On the moving head of a laser cutter, a block holds the last mirror and turns a 12 mm beam from horizontal to straight down. Datum is the centre of the mirror's face. The beam arrives along +x and leaves along -z.

The block stands on a carriage plate at z = -36. Below that plate hangs the lens sleeve. Its 19.95 mm pilot comes up through the plate and stands 4 mm proud, on the beam's axis. Three M3 screws on a radius of 18.5 mm, at 60, 180 and 300 degrees, reach 7 mm into the block. A 3 x 10 mm dowel at x = 0, y = 15 is pressed 5 mm into the block, and its lower half enters a 3.1 mm hole in the plate.

The mirror plate is 48 x 40 mm and lies at 45 degrees. Its three adjuster tips bear 4.5 mm in front of the mirror's face plane, on the block's side: two lie 19 mm above centre along the slope and 14 mm to each side, the third 19 mm below centre, in the middle. Two M3 screws with springs draw it in, 9 mm below centre along the slope and 15 mm to each side. The head accelerates hard, so keep it light. 600 a year.

Everything here depends on one angle and one axis, so I mill the block from 6061-T6 bar. It is light, and the bores and the 45 degree face can be cut accurately. It is then anodised.

The block is 40 mm wide, as wide as the mirror plate, and 40 x 52 mm in side view, with the upper corner cut away at 45 degrees. That slanted face lies 4.5 mm in front of the mirror's face and carries the adjuster tips. Two 17 mm ports meet at the mirror, which leaves a 12 mm beam 2.5 mm all round.

A 20 mm bore, 5 mm deep, receives the sleeve's pilot, so lens and port share an axis, and the pilot ends 1 mm short of the bottom. The dowel's hole is 6 mm deep and reamed for a press fit, and the dowel fixes the block's direction. Three M3 threads, 9 mm deep, take the sleeve's screws, so the same screws clamp sleeve, plate and block. The spring screws' threads are 10 mm deep.

CAD program (CadQuery, mm):

```python
"""Head block."""

from math import cos, radians, sin, sqrt
import cadquery as cq

SIDES = (1, -1)  # right, left
PITCH = {3: 0.5, 4: 0.7, 5: 0.8, 6: 1.0, 8: 1.25, 10: 1.5, 12: 1.75}
Z_DECK = 742
BEAM = 50
BLOCK_H = 28
PLATE_T = 8
Z_Y_RAIL = Z_DECK + BEAM
Z_END_PLATE = Z_Y_RAIL + BLOCK_H
Z_X_BEAM = Z_END_PLATE + PLATE_T
Z_X_RAIL = Z_X_BEAM + BEAM
Z_CARRIAGE = Z_X_RAIL + BLOCK_H
Z_BEAM = 950
MIRROR_BLOCK = 40
BLOCK_FRONT = 24
BLOCK_BACK = 16
BLOCK_PORT = 17
BLOCK_DOWN = Z_BEAM - Z_CARRIAGE - PLATE_T
MIRROR_GAP = 4.5  # from the mirror's face to the block's slanted face
MIRROR_SPRINGS = [(-9, s * 15) for s in SIDES]
SPRING_THREAD = 10
SLEEVE_DEPTH = 5
SLEEVE_SCREWS, SLEEVE_THREAD = [(18.5 * cos(radians(angle)), 18.5 * sin(radians(angle))) for angle in (60, 180, 300)], 9
DOWEL = (0, 15)
DOWEL_DEPTH = 6
SLEEVE_HOLE = 20


def bores(plane, points, profile):
    """Round cutters along the plane's normal, from (radius, depth) profiles."""
    cutter = cq.Workplane("XZ").polyline(profile).close().revolve(360, (0, 0), (0, 1)).val()
    return cq.Workplane(plane).pushPoints(points).eachpoint(lambda loc: cutter.moved(loc), True)


def drilled(d, plane, points, depth):
    """Blind holes that end in the point of a 118 degree drill."""
    return bores(plane, points, [(0, 0), (d / 2, 0), (d / 2, depth), (0, depth + 0.3 * d)])


def tapped(size, plane, points, depth):
    """Blind threads, drilled three pitches deeper."""
    pitch = PITCH[size]
    d = size - pitch
    end = depth + 3 * pitch
    return bores(
        plane,
        points,
        [(0, 0), (size / 2, 0), (size / 2, depth), (d / 2, depth), (d / 2, end), (0, end + 0.3 * d)],
    )


# The slanted face, looking into the block
MIRROR_SEAT = cq.Plane(
    origin=(-MIRROR_GAP / sqrt(2), 0, -MIRROR_GAP / sqrt(2)), xDir=(-1, 0, 1), normal=(-1, 0, -1)
)
BOTTOM = cq.Plane(origin=(0, 0, -BLOCK_DOWN), xDir=(1, 0, 0), normal=(0, 0, 1))


def mirror_block():
    """About the middle of its mirror: the beam passes between the ports at -x and -z."""
    slant = MIRROR_GAP * sqrt(2)
    outline = [(-BLOCK_FRONT, -BLOCK_DOWN), (BLOCK_BACK, -BLOCK_DOWN), (BLOCK_BACK, -BLOCK_BACK - slant), (-BLOCK_BACK - slant, BLOCK_BACK), (-BLOCK_FRONT, BLOCK_BACK)]
    return (
        cq.Workplane("XZ")
        .polyline(outline)
        .close()
        .extrude(MIRROR_BLOCK / 2, both=True)
        .cut(cq.Workplane("YZ", origin=(-BLOCK_FRONT, 0, 0)).circle(BLOCK_PORT / 2).extrude(2 * BLOCK_FRONT))
        .cut(cq.Workplane(BOTTOM).circle(BLOCK_PORT / 2).extrude(2 * BLOCK_DOWN))
        .cut(tapped(3, MIRROR_SEAT, MIRROR_SPRINGS, SPRING_THREAD))
    )


result = (
    mirror_block()
    .cut(cq.Workplane(BOTTOM).circle(SLEEVE_HOLE / 2).extrude(SLEEVE_DEPTH))
    .cut(tapped(3, BOTTOM, SLEEVE_SCREWS, SLEEVE_THREAD))
    .cut(drilled(3, BOTTOM, [DOWEL], DOWEL_DEPTH))
)
```
